Air tubes and cables pass from a gas cabinet into the control bay below through a sealed entry plate. The part wanted gives that plate's screws their hold from underneath.

- The entry plate is 240 x 54 mm and 7 mm thick. It lies on two steel sheets, each 2.5 mm: the cabinet's floor and the bay's roof.
- Both sheets have an opening of 204 x 30 mm. Measured from its middle, four M5 x 20 screws stand at 111 mm to each side and 16 mm to front and back. They are driven from above, with thread sealant.
- The opening must stay free for 26 lines.
- The entry plate has to press evenly on the sheet all round, since the cabinet is kept under vacuum and gas must not reach the electrics.
- Room under the bay's roof: 35 mm in height, and 48 mm from the opening's middle to the rear wall.
- The screws must go in without anybody holding nuts below.
- 200 a year, one in each product.

The screws need fixed threads, and the bay's roof is too thin for them: 2.5 mm holds three turns of M5. A tapped plate is therefore welded under it.

Of the 20 mm screw, 7 mm lie in the entry plate and 5 mm in the two sheets. The remaining 8 mm set the plate's thickness: ten turns, and the screw ends level with the underside, where it can't scrape a cable.

One closed frame is used instead of four separate pads. The screws stand 222 mm apart along the opening, and between them the thin sheets could bow away from the entry plate. For the same width, 8 mm steel is 33 times as stiff as 2.5 mm.

The outline repeats the entry plate's 240 x 54 and the opening its 204 x 30. That leaves 12 mm wide long sides and 18 mm wide ends, with 6.5 mm of steel on both sides of each thread there.

S235 plate is laser cut, drilled and tapped, and coated with the bay, the threads plugged.

The model, in FreeCAD:

```python
"""Transit nut frame, under the entry plate (the transit).

x = 0 is the middle of the product, y = 0 the front of the cabinet and z = 0 the underside of the bay's roof.
The opening's middle is at TRANSIT_AT.
"""

import FreeCAD as App
import Part
from FreeCAD import Vector

CUT_CORNER = 3
NUT_PLATE_T = 8
WAY_PITCH = 12.5  # from line to line in the entry plate
TRANSIT_AT, TRANSIT_CUT = Vector(21 * WAY_PITCH, 299, 0), (204, 30)
TRANSIT_FRAME = (240, 54)
TRANSIT_R = 6
TRANSIT_SCREWS = [Vector(x * 111, y * 16, 0) for x in (-1, 1) for y in (-1, 1)]


def rounded_block(size, r):
    """A block under z = 0, centred on the transit, with its upright edges rounded."""
    length, width = size
    corner = TRANSIT_AT - Vector(length / 2, width / 2, NUT_PLATE_T)
    block = Part.makeBox(length, width, NUT_PLATE_T, corner)
    upright = [e for e in block.Edges if e.BoundBox.ZLength > NUT_PLATE_T / 2]
    return block.makeFillet(r, upright)


def transit_holes(d):
    holes = [rounded_block(TRANSIT_CUT, CUT_CORNER)]
    for at in TRANSIT_SCREWS:
        holes.append(Part.makeCylinder(d / 2, NUT_PLATE_T, TRANSIT_AT + at - Vector(0, 0, NUT_PLATE_T)))
    return holes


frame = rounded_block(TRANSIT_FRAME, TRANSIT_R)
frame = frame.cut(transit_holes(5))  # M5

result = frame
Part.show(result)
```
